- Narrows the view of an infrared receiver to what lies ahead, and shades it from the emitter and lamps beside it.
- Receiver: lies on its back on a circuit board. Case 5 mm wide, 6.95 mm long and 2.8 mm high.
- Lens: a 4 mm half-ball on top, its centre 2.5 mm from one end of the case.
- Legs: three leave the other end 0.8 to 1.1 mm above the board, within 4.3 mm of width, and bend down to the board 6.4 mm from the lens's centre.
- A dome closes over the board and leaves 18 mm of height there.
- Fitted by hand after soldering; it must stay on when the toy falls.
- One per toy, 20,000 a year.

There is nothing on the board to screw to, so the hood holds on to the receiver itself. I mould it in black TPE with a pocket 0.3 mm smaller than the case each way. It stretches over the case, grips, and puts no hard load on the soldered legs. The colour must be carbon black, which keeps stray infrared out; some black dyes let it through.

Above the case stands a tube, 4.4 mm inside so that it clears the 4 mm lens. It ends 9 mm above the board, 4.2 mm past the lens's tip. From that tip the view is limited to about 29° either side. The bore widens slightly outward so that it leaves its core easily.

The pocket's walls are about 1.3 mm and its roof is 1.2 mm. The tube's wall thins from 1.2 mm to 1 mm at its end, enough for the soft tube to stand up by itself. At the leg end a notch 4.4 mm wide and 1.4 mm high lets the three legs out, so the hood sits flat on the board.

The part in CadQuery (millimetres):

```python
"""Sensor hood. Narrows the receiver's view to what lies ahead."""

import cadquery as cq

DRAFT = 1
SOFT_GRIP = 0.3
EYE_CASE = (5, 6.95, 2.8)
EYE_LENS_D = 4
EYE_LEGS = 6.4
HOOD_L = 9
HOOD_T = 1.2


def eye_case(more=0):
    """The receiver's case, with its lens at the origin."""
    w, h, _ = EYE_CASE
    return cq.Workplane("XY").center(0, (h - w) / 2).rect(w + more, h + more)


face, bore = EYE_CASE[2], EYE_LENS_D + 0.4
front = cq.Workplane("XY", origin=(0, 0, face))

hood = (
    eye_case(2 * HOOD_T)
    .extrude(face + HOOD_T, taper=DRAFT)
    .union(front.circle(bore / 2 + HOOD_T).extrude(HOOD_L - face, taper=DRAFT))
    .cut(eye_case(-SOFT_GRIP).extrude(face))
    .cut(front.circle(bore / 2).extrude(HOOD_L - face, taper=-DRAFT))
)

# for the legs
legs = (
    cq.Workplane("XY")
    .center(0, EYE_LEGS)
    .rect(EYE_CASE[0] - 2 * SOFT_GRIP, EYE_LEGS)
    .extrude(face / 2)
)

result = hood.cut(legs)
```
